- Removable panel in the side of a corridor robot, in front of a drive wheel and its suspension.
- Datum: the wheel's axle (x) and the floor (z), mm.
- Fixed covers end at x ±150 on either side, in the same plane and 1.52 thick. The top cover's underside is at z 274.
- Posts behind the panel have M4 threads at x ±141, z 57 and 250. Welded and folded parts put these up to 0.7 out of place.
- The turning tyre's face is 3.5 behind the panel's inner face.
- It is wiped with disinfectant and bumped by trolleys; it carries no other load.
- A technician takes it off to reach the wheel.
- 400 a year.

With a tyre 3.5 mm behind it, the simplest door is a flat one: a laser-cut sheet of DC01, 1.52 thick to lie flush with its neighbours. The posts back it along both sides, so it needs no folded edges.

It is 297 wide, which leaves a 1.5 seam to each cover, and its top stops 0.5 below the top cover. The lower edge is 48 above the floor. All four corners have a 2 mm radius.

The four holes are 5.5 for M4 screws. That allows 0.75 of shift in any direction, more than the scatter of the posts, and the button heads still cover the holes. Each hole lies 7.5 from the side edge.

The panel is the same left and right, so one blank serves both sides. White powder coating suits the wiping. Four screws free it, and the wheel is then in reach. A push of about 100 N in its middle touches the tyre; I accept the scuff.

CAD program (CadQuery, mm):

```python
"""Door, drawn lying flat: x runs from the wheel's axle, y is the height above the floor, and the thickness is along z."""

import cadquery as cq

T_SKIN = 1.52
BOTH = (-1, 1)
SHELL_TOP = 274
SEAM_X, SEAM_GAP, DOOR_BOTTOM = 150, 1.5, 48
POST_X = 152
POST_PITCH = 22
POST_ROWS = (57, 250)
COVER_HOLE = 5.5

DOOR_SCREW_X = POST_X - POST_PITCH / 2
DOOR_HOLES = [(s * DOOR_SCREW_X, z) for s in BOTH for z in POST_ROWS]

x = SEAM_X - SEAM_GAP
door = (
    cq.Workplane("XY")
    .center(0, DOOR_BOTTOM)
    .rect(2 * x, SHELL_TOP - 0.5 - DOOR_BOTTOM, centered=(True, False))
    .extrude(T_SKIN)
    .edges("|Z")
    .fillet(2)
)
holes = cq.Workplane("XY").pushPoints(DOOR_HOLES).circle(COVER_HOLE / 2).extrude(T_SKIN)

result = door.cut(holes)
```
